This is the forearm and hand of a desk robot that is posed by hand, four a year. It turns at the elbow, the datum, in a round fork 12.4 mm across and 9 wide. The fork has a slot 3.2 mm wide, cleared to 9.4 mm across at its root, and solid material fills 77° of the slot towards the upper arm. It must bend at least 100° each way and stay put on a coiled spring pin of 2 × 8 mm. The hand is a claw, centred 34.5 mm from the elbow, that carries a 5 g stub of 7 mm pencil. With the robot held, somebody may push the hand's tip with 5 N from any side.

A ring makes the simplest hand: 20.6 outside, 12 inside and 8 thick, with a gap of 3.8. A 7 mm pencil goes in endwise and can't drop out through the gap, but it lies loose and slides out if the ring is turned flat.

At the elbow a tongue 9 across and 2.8 thick runs in the slot. Its neck spans 77°, the same as the fork's root, so the two meet as stops at 103° each way. The sleeve behind it is hollowed to clear the fork's cheeks.

The neck is the weak place, 5.6 wide where it joins the tongue. A sideways push at the tip gives 5 × 41.3 = 206 N mm on 5.6 × 2.8²/6 = 7.3 mm³, or 28 MPa if the cheeks give no help. So I print it solid in ABS and on edge, with layers along the arm, and would test it. The 5 mm wrist sees only about 12 MPa. The pin hole is drilled to 2 mm, because its size sets the friction.

The model, in FreeCAD:

```python
"""Forearm. The elbow at the origin with its pin along z, the claw along x."""

from math import cos, radians, sin

import FreeCAD as App
import Part
from FreeCAD import Vector

RUN = 0.4  # across a running fit
LEAD_IN = 0.4
ROD_D = 8
FOREARM = 34.5
KNUCKLE_D = 12.4
TONGUE_D, TONGUE = 9, 2.8  # smaller than the cheeks, to leave them a broad root
SLEEVE_END, WRIST_D = 16.2, 5
CLAW_D, CLAW_BORE, CLAW_GAP = 20.6, 12, 3.8
PIN_HOLE = 2
PIN_LEAD_IN = 0.3
ELBOW_STOP = 103  # until the tongue's neck meets the fork's root

X = Vector(1, 0, 0)
Z = Vector(0, 0, 1)


def elbow_room():
    """A disc round the elbow, less a wedge along x. The wedges of fork and tongue meet as the stops."""
    radius = (KNUCKLE_D + RUN) / 2
    flank = radians(90 - ELBOW_STOP / 2)
    z = -TONGUE / 2
    centre = Vector(0, 0, z)
    upper = Vector(radius * cos(flank), radius * sin(flank), z)
    lower = Vector(radius * cos(flank), -radius * sin(flank), z)
    outline = Part.Wire([
        Part.LineSegment(centre, upper).toShape(),
        Part.Arc(upper, Vector(-radius, 0, z), lower).toShape(),
        Part.LineSegment(lower, centre).toShape(),
    ])
    return Part.Face(outline).extrude(Vector(0, 0, TONGUE))


sleeve = Part.makeCylinder(ROD_D / 2, SLEEVE_END, Vector(0, 0, 0), X)
sleeve = sleeve.makeChamfer(LEAD_IN, [e for e in sleeve.Edges if e.CenterOfMass.x > SLEEVE_END - 0.01])
wrist = Part.makeCylinder(WRIST_D / 2, FOREARM, Vector(0, 0, 0), X)
arm = sleeve.fuse(wrist).removeSplitter()

for z in (TONGUE / 2, -TONGUE / 2 - ROD_D):
    cheek = Part.makeCylinder((KNUCKLE_D + RUN) / 2, ROD_D, Vector(0, 0, z))
    cheek.rotate(Vector(0, 0, 0), Z, 180)  # its seam away from the sleeve
    arm = arm.cut(cheek)
arm = arm.cut(elbow_room())

tongue = Part.makeCylinder(TONGUE_D / 2, TONGUE, Vector(0, 0, -TONGUE / 2))
tongue = tongue.makeChamfer(LEAD_IN, [e for e in tongue.Edges if isinstance(e.Curve, Part.Circle)])
arm = arm.fuse(tongue).removeSplitter()

arm = arm.fuse(Part.makeCylinder(CLAW_D / 2, ROD_D, Vector(FOREARM, 0, -ROD_D / 2)))
arm = arm.cut(Part.makeCylinder(CLAW_BORE / 2, 2 * ROD_D, Vector(FOREARM, 0, -ROD_D)))
arm = arm.cut(Part.makeBox(CLAW_D, CLAW_GAP, ROD_D, Vector(FOREARM, -CLAW_GAP / 2, -ROD_D / 2)))
arm = arm.removeSplitter()
claw = [e for e in arm.Edges if e.CenterOfMass.x > SLEEVE_END + 1 and abs(abs(e.CenterOfMass.z) - ROD_D / 2) < 0.01]
arm = arm.makeChamfer(LEAD_IN, claw)

arm = arm.cut(Part.makeCylinder(PIN_HOLE / 2, 2 * TONGUE, Vector(0, 0, -TONGUE)))
for side in (1, -1):
    arm = arm.cut(Part.makeCone(PIN_HOLE / 2 + PIN_LEAD_IN, PIN_HOLE / 2, PIN_LEAD_IN,
                                Vector(0, 0, side * TONGUE / 2), Vector(0, 0, -side)))

result = arm
Part.show(result)
```
